A cryopump is carried by a chamber's gate valve through a single flange, which is also the open end of its vacuum vessel. Design that flange. Heights count from the valve face.

- Valve: plain face without a groove, 406 mm across, twelve 21 mm holes on a 362 mm circle.
- Seal: FKM O-ring, 315 mm inside, 5.3 mm cord, squeezed 20 to 28%.
- Vessel shell: 304 sheet, 305 mm outside, 2 mm wall, ending at 10 mm. The joint is gas-tight and permanent.
- A cold shield, 280 mm across, goes in through the flange and stands with its rim at 9.6 mm. Keep 5 mm clear all round.
- Load: a 45 kg pump in any position, centred up to 350 mm from the valve, so 441 N and 154 N m.
- Vacuum inside, 1e-7 mbar or lower.
- 400 a year.

The valve face is plain, so the O-ring groove has to be in this flange. At 4.1 mm deep it squeezes the 5.3 mm cord by 23%. It runs from 317 to 331 mm across, which leaves 5 mm to the bolt holes.

The flange is 304, which welds to the shell and gives off little gas. It starts as a forged ring and is turned on a vertical lathe, then drilled. Cut from plate, it would leave a 301 mm disc of 11 kg as waste, more than the flange's own 8 kg.

The shell stands in a socket 305.2 mm across and 10 mm deep. Welding it there pulls the flange out of true, so the face and groove are cut afterwards. The 301 mm opening carries on the shell's bore and leaves 10.5 mm round the shield.

The pump's weight asks little of the bolts: 154 N m / (6 × 0.181 m) = 142 N on the worst one.

The model, in build123d:

```python
"""Inlet flange."""

from math import cos, radians, sin
from build123d import *

INLET_D, INLET_T, INLET_PCD, INLET_HOLE, INLET_HOLES = 406, 20, 362, 21, 12  # diameter, circle and count as ANSI 10 inch; holes as the valve's, not ANSI's 25.4
INLET_GROOVE = (317, 331)
INLET_GROOVE_H = 4.1
SHELL_D, SHELL_T, SHELL_Z = 305, 2, 10
SHELL_BORE = SHELL_D - 2 * SHELL_T
SLIP = 0.1  # gap all round between the shell and its socket


def polar(r, angle):
    return r * cos(radians(angle)), r * sin(radians(angle))


def circle_of(pcd, n, start=0):
    return [polar(pcd / 2, start + 360 * k / n) for k in range(n)]


INLET_BOLTS = circle_of(INLET_PCD, INLET_HOLES, 15)
UP = (Align.CENTER, Align.CENTER, Align.MIN)


def barrel(z, *steps, mode=Mode.ADD):
    """Round steps upward from z, each given as (diameter, height where it ends)."""
    for d, end in steps:
        with Locations((0, 0, z)):
            Cylinder(d / 2, end - z, align=UP, mode=mode)
        z = end


def bore(z, *steps):
    barrel(z, *steps, mode=Mode.SUBTRACT)


def holes(places, z, *steps):
    with Locations(*places):
        bore(z, *steps)


def groove(inner, outer, middle, width):
    ring = Solid.make_cylinder(outer / 2, width) - Solid.make_cylinder(inner / 2, width)
    add(Pos(0, 0, middle - width / 2) * ring, mode=Mode.SUBTRACT)


def bevel(size, *rims):
    """Chamfers the round edges given as (diameter, z)."""
    rounds = edges().filter_by(GeomType.CIRCLE)
    chamfer([e for e in rounds for d, z in rims if abs(2 * e.radius - d) + abs(e.arc_center.Z - z) < 0.001], size)


with BuildPart() as p:
    barrel(0, (INLET_D, INLET_T))
    bore(0, (SHELL_BORE, SHELL_Z), (SHELL_D + 2 * SLIP, INLET_T))
    bevel(1, (INLET_D, 0), (INLET_D, INLET_T))
    groove(*INLET_GROOVE, INLET_GROOVE_H / 2, INLET_GROOVE_H)
    holes(INLET_BOLTS, 0, (INLET_HOLE, INLET_T))

result = p.part
```
